Each of two arm joints in a cleanroom robot has a hollow shaft screwed under a link. A vacuum hose and a sensor lead pass below the link into that shaft. This part encloses them from beneath.

Measured from the link's underside and the joint's axis:
- The shaft's flange is 72 mm across and 4 mm deep. The 4 mm hose lies in a notch in it.
- The leads come through a floor slot, 11 mm wide, that reaches 46 mm from the axis. It must be covered.
- The link has four M3 threads on a 91 mm circle. Its narrower end is 110 mm across, with a 0.8 mm bevel.
- At one of the two joints another link passes 11 mm below, so nothing may hang lower than 8 mm.
- No load beyond its own weight. No ledges that hold dust.
- 300 a year, two per robot.

The diameter has two limits: over 98 mm to hold the screw heads, which also covers the slot, and under 108 mm to stay inside the link's bevel. I choose 100 mm.

A shallow cup turned from 6061-T6 suits a round, unloaded cover. It is 6 mm deep, so the passing link clears it by 5 mm. Inside, 4.5 mm of depth clears the 4 mm flange and holds the hose in its notch without pinching. That leaves a skin of 1.5 mm, enough for a part that carries nothing.

The room is 82 mm across, which leaves a 9 mm rim. The 91 mm screw circle runs down the middle of it, so a countersunk M3 head, 6.7 mm wide, has about 1 mm of metal on each side. Flush heads leave a smooth underside. The part is anodised black.

The part in FreeCAD (millimetres):

```python
"""Pivot cap. z = 0 is its underside, and its rim meets the link's underside at z = 6."""

import math
import FreeCAD as App
import Part
from FreeCAD import Vector

EDGE = 0.4  # lead-in on every turned edge, and the break of a milled one
CLEARANCE = {3: (3.4, 6.5), 4: (4.5, 8), 5: (5.5, 10), 6: (6.6, 11)}  # hole, counterbore
CAP_D = 100
CAP_T = 6
CAP_ROOM_D, CAP_SKIN, CAP_SCREW_R = 82, 1.5, 45.5


def polar(r, angle):
    return r * math.cos(math.radians(angle)), r * math.sin(math.radians(angle))


def circle_of(r, count, first=0, x=0):
    return [(x + px, py) for px, py in (polar(r, first + k * 360 / count) for k in range(count))]


CAP_SCREWS = circle_of(CAP_SCREW_R, 4, 45)


def countersunk(shape, points, size, depth):
    """For ISO 10642 heads, flush."""
    tools = []
    for x, y in points:
        place = Vector(x, y, 0)
        tools.append(Part.makeCylinder(CLEARANCE[size][0] / 2, depth, place))
        tools.append(Part.makeCone(1.12 * size, size / 2, 0.62 * size, place))
    return shape.cut(tools)


def section(corners, edge=EDGE):
    """Half section of a round piece from (diameter, z) corners, anticlockwise; its outside corners get a lead-in."""
    points = [Vector(d / 2, 0, z) for d, z in corners]
    outline = []
    for before, here, after in zip(points[-1:] + points, points, points[1:] + points[:1]):
        a, b = before - here, after - here
        if edge and here.x > 0 and a.cross(b).y > 0 and abs(a.dot(b)) < 1e-6 and min(a.Length, b.Length) > 2.2 * edge:
            outline += [here + a * (edge / a.Length), here + b * (edge / b.Length)]
        else:
            outline.append(here)
    return Part.Face(Part.makePolygon(outline + outline[:1]))


cap = section([(0, 0), (CAP_D, 0), (CAP_D, CAP_T), (CAP_ROOM_D, CAP_T), (CAP_ROOM_D, CAP_SKIN), (0, CAP_SKIN)])
cap = cap.revolve(Vector(0, 0, 0), Vector(0, 0, 1), 360)
cap = countersunk(cap, CAP_SCREWS, 3, CAP_T)

result = cap.removeSplitter()
Part.show(result)
```
